This end piece joins a robot's upper arm tube to its shoulder casting. The casting offers a socket Ø165, 18 mm deep. Its mouth is the datum. Twelve countersunk holes for M6 × 16 screws point at the axis through the socket's 6 mm wall, 10.5 mm below the mouth.

The tube is aluminium, 115 mm outside with a 5 mm wall, and starts 10 mm above the mouth. A hose band 14 mm wide goes round it, centred 94 mm above the mouth, and will hide whatever lies under it. Cables with plugs of 10 × 20 mm must pass through the middle.

The joint's axis lies 111 mm below the mouth. Its drive can put 1,100 N m of bending on the arm, reversing with each move, and no play may develop. The piece is seen from outside. Plan for 200 a year.

Both neighbours are round, so the piece is turned from 6061 in one form: a spigot below and a plug above.

The spigot is Ø164.88, a close fit in the socket, and reaches its floor. Twelve blind M6 threads take the socket's screws. At 1,100 N m the most loaded one carries 4 × 1,100 / (12 × 0.165) = 2.2 kN.

A low step and a short cone lead from the wide spigot to the tube's outside at 10 mm, where the tube rests on a shoulder.

The plug goes 96 mm into the tube and is bonded there, with a gap of 0.15 mm all round so that the tube's drawn bore needs no machining. Over that length the bending presses the walls by about 7 MPa at the ends. The bond prevents play. Six M5 screws at 94 mm back it up, hidden by the hose band, and the plug runs 12 mm past them.

The Ø93 bore leaves a plug wall of nearly 6 mm for these threads and ample room for the cables' plugs.

The part in CadQuery (millimetres):

```python
"""Shoulder fitting."""

import cadquery as cq

PITCH = {3: 0.5, 4: 0.7, 5: 0.8, 6: 1.0, 8: 1.25, 10: 1.5, 12: 1.75, 16: 2.0, 20: 1.5}  # M20 x 1.5: IEC 60423 gland thread
TAP_DRILL = {3: 2.5, 4: 3.3, 5: 4.2, 6: 5.0, 8: 6.8, 10: 8.5, 12: 10.2, 16: 14.0, 20: 18.5}
SUNK = 0.3
PILOT = 0.12
TUBE_BOND = 0.3
LEAD_IN = 0.5


class Socket:
    """Seats a link's spigot on its floor. Its wall is thin, so the heads of the radial screws under the rubber band bear close to the spigot."""
    d = 165
    depth = 18
    outside = 177
    m = 6
    count = 12
    screw = 16

    screw_in = depth - m - 1.5  # nearly two diameters from the mouth: some 3 mm of wall stand beyond each countersink


class Tubing:
    d = 115
    wall = 5
    m = 5


class Fitting:  # heights from the socket's mouth; the screws lie under the hose bands
    socket = Socket
    tube = Tubing
    flange = 156
    flange_t = 3
    cone = 132
    shoulder = 10
    screws = 94


PLUG_WALL = 6
PLUG_PAST = 12
FLANGE_GAP = 0.3
TUBE_SCREWS = 6


def radial(d, depth, diameter, count, z):
    """Cutters for a ring of holes that point at the axis, each sunk to a depth below the diameter."""
    drill = cq.Workplane("YZ", origin=(diameter / 2 - depth, 0, z)).circle(d / 2).extrude(depth + 1)
    return [drill.rotate((0, 0, 0), (0, 0, 1), (180 + 360 * k) / count) for k in range(count)]


f = Fitting
k = f.socket
spigot = k.d - PILOT
plug = f.tube.d - 2 * f.tube.wall - TUBE_BOND
bore = f.tube.d - 2 * (f.tube.wall + PLUG_WALL)
end = f.screws + PLUG_PAST

# A turned section, as (radius, z)
profile = [
    (bore / 2, -k.depth + LEAD_IN),
    (bore / 2 + LEAD_IN, -k.depth),
    (spigot / 2 - 0.8, -k.depth),
    (spigot / 2, -k.depth + 0.8),
    (spigot / 2, FLANGE_GAP),
    (f.flange / 2, FLANGE_GAP),
    (f.flange / 2, f.flange_t - 1),
    (f.flange / 2 - 1, f.flange_t),
    (f.cone / 2, f.flange_t),
    (f.tube.d / 2, f.shoulder),
    (plug / 2, f.shoulder),
    (plug / 2, end - 1),
    (plug / 2 - 1, end),
    (bore / 2 + LEAD_IN, end),
    (bore / 2, end - LEAD_IN),
]
piece = cq.Workplane("XZ").polyline(profile).close().revolve(360, (0, 0, 0), (0, 1, 0))

# Threads are plain, at the major diameter: blind for the socket's screws, through the plug's wall for the tube's
reach = k.screw + SUNK - (k.outside - k.d) / 2 + 2 * PITCH[k.m]
holes = (
    radial(TAP_DRILL[k.m], reach + 3 * PITCH[k.m], spigot, k.count, -k.screw_in)
    + radial(k.m, reach, spigot, k.count, -k.screw_in)
    + radial(f.tube.m, PLUG_WALL + 1, plug, TUBE_SCREWS, f.screws)
)
for hole in holes:
    piece = piece.cut(hole)

result = piece
```
